A robot's forearm tube rolls about this fixed piece, which carries the tube's bending past the roll reducer.
- Datum: the reducer's seat; z points out along the forearm.
- Reducer case: front face at z = 8, twelve M4 on 102 mm, an 89 mm nose to z = 9. The surrounding casting is bored to 111 mm.
- Turning inside: the reducer's output of 85 mm up to z = 24, a flange of 82 mm up to z = 28, its screw heads (76.5 mm across them all) and a hub of 56 to z = 33, then a 34 mm shaft.
- Bearings: 65 × 85 × 10 from z = 43, against a shoulder, and 60 × 85 × 13 from z = 103, this one clamped by a KM 11 nut (M55 × 2, 11 long).
- A lip seal in the tube runs on a 90 mm track from z = 21 to 27. Beyond it the tube is bored to 92 mm up to z = 40, then to 85.
- The next turning part starts at z = 138.
- Bending: about 1 kN m when an end stop is hit.
- Greased, sealed; 400 a year.

The shape is a bell that narrows to a hollow shaft. The bell goes over the reducer's 85 mm output and the 82 mm flange, with an 86 mm room that clears the output by 0.5 mm a side, and its outside is the 90 mm seal track. That leaves a 2 mm wall, which bending stresses by 1,000,000 / 11,900 = 84 MPa. Steel carries this easily. 42CrMo4 is chosen because journals and seal track are nitrided after turning, with the thread masked, and then finish-ground. Induction hardening would heat the 2 mm wall through and warp it.

The shaft is 64 mm between the bearings and bored to 52. At z = 103 it steps to 60, and the step locates the front ring. The journal ends 0.5 mm short of that ring's face, so the nut clamps the ring and not the shaft. Under the front journal and the thread the bore drops to 46, which keeps 3 mm of wall at the relief.

The flange, 7 mm thick, fits the 111 mm bore and shares the reducer's twelve M4. These are the tight spot: 4 × 1,000 / (12 × 0.102) = 3.3 kN each, about their preload at 2.7 N m.

CAD program (CadQuery, mm):

```python
"""A4 spindle."""

import cadquery as cq

LEAD_IN = 0.5
SLIP = 0.04               # off the diameter of a pilot
JOURNAL = 0.014           # on the diameter of a bearing's seat, k5
METRIC = {4: (0.7, 7, 3, 4.5)}
ROLL = dict(recess=111)
SPINDLE = dict(flange=7, bell=90, room=86, room_end=34, bell_end=39, wall_end=42, bore=52, tip=129, tip_bore=46, relief=(52, 4))
TUBE_BEARINGS = {"rear": dict(number=71813, size=(65, 85, 10), z=43), "front": dict(number=71912, size=(60, 85, 13), z=103)}
TUBE_BORE = dict(d=85)
SPINDLE_NUT = dict(thread=55)          # KM 11, DIN 981
REDUCERS = {4: dict(nose=89, thick=8, nose_z=9, case=(102, 12, 4))}
CASE_START = {4: 15}
NUT_Z = TUBE_BEARINGS["front"]["z"] + TUBE_BEARINGS["front"]["size"][2]
JOURNAL_END = NUT_Z - 0.5           # the front ring stands proud of it, for the nut


def spindle_section():
    s, reducer, rear, front = SPINDLE, REDUCERS[4], TUBE_BEARINGS["rear"], TUBE_BEARINGS["front"]
    thick, nose_end = reducer["thick"], reducer["nose_z"] + 0.5
    rim, flange, wall = (ROLL["recess"] - SLIP) / 2, thick + s["flange"], TUBE_BORE["d"] / 2 - 1.5
    large, small, relief = (rear["size"][0] + JOURNAL) / 2, (front["size"][0] + JOURNAL) / 2, rear["size"][0] / 2 - 0.5
    screw, neck, run_out = SPINDLE_NUT["thread"] / 2, s["relief"][0] / 2, JOURNAL_END + s["relief"][1]
    nose, bell, room = reducer["nose"] / 2 + 0.5, s["bell"] / 2, s["room"] / 2
    bore, tip_bore = s["bore"] / 2, s["tip_bore"] / 2
    bell_end, wall_end, room_end, tip = s["bell_end"], s["wall_end"], s["room_end"], s["tip"]
    seat_end = rear["z"] + rear["size"][2] + 1
    return (
        cq.Workplane("XZ")
        .moveTo(nose, thick)
        .lineTo(rim - LEAD_IN, thick)
        .lineTo(rim, thick + LEAD_IN)
        .lineTo(rim, flange)
        .lineTo(bell + 1, flange)
        .tangentArcPoint((bell, flange + 1), relative=False)
        .lineTo(bell, bell_end - 1)
        .lineTo(bell - 1, bell_end)
        .lineTo(wall, bell_end)
        .lineTo(wall, wall_end)
        .lineTo(large + 2.5, wall_end)
        .lineTo(large + 2.5, rear["z"])
        .lineTo(large, rear["z"])
        .lineTo(large, seat_end - 0.3)
        .lineTo(large - 0.3, seat_end)
        .lineTo(relief, seat_end)
        .lineTo(relief, front["z"])
        .lineTo(small, front["z"])
        .lineTo(small, JOURNAL_END - LEAD_IN)
        .lineTo(small - LEAD_IN, JOURNAL_END)
        .lineTo(neck, JOURNAL_END)
        .lineTo(neck, run_out)
        .lineTo(screw, run_out)
        .lineTo(screw, tip - 1.2)
        .lineTo(screw - 1.2, tip)
        .lineTo(tip_bore + LEAD_IN, tip)
        .lineTo(tip_bore, tip - LEAD_IN)
        .lineTo(tip_bore, front["z"])
        .lineTo(bore, front["z"] - 3)
        .lineTo(bore, room_end + LEAD_IN)
        .lineTo(bore + LEAD_IN, room_end)
        .lineTo(room - 0.6, room_end)
        .tangentArcPoint((room, room_end - 0.6), relative=False)
        .lineTo(room, nose_end)
        .lineTo(nose, nose_end)
        .close()
    )


s = REDUCERS[4]
pcd, count, m = s["case"]
case_holes = (
    cq.Workplane("XY", origin=(0, 0, s["thick"]))
    .polarArray(pcd / 2, CASE_START[4], 360, count)
    .circle(METRIC[m][3] / 2)
    .extrude(SPINDLE["flange"])
)
spindle = spindle_section().revolve(360, (0, 0, 0), (0, 1, 0)).cut(case_holes)

result = spindle
```
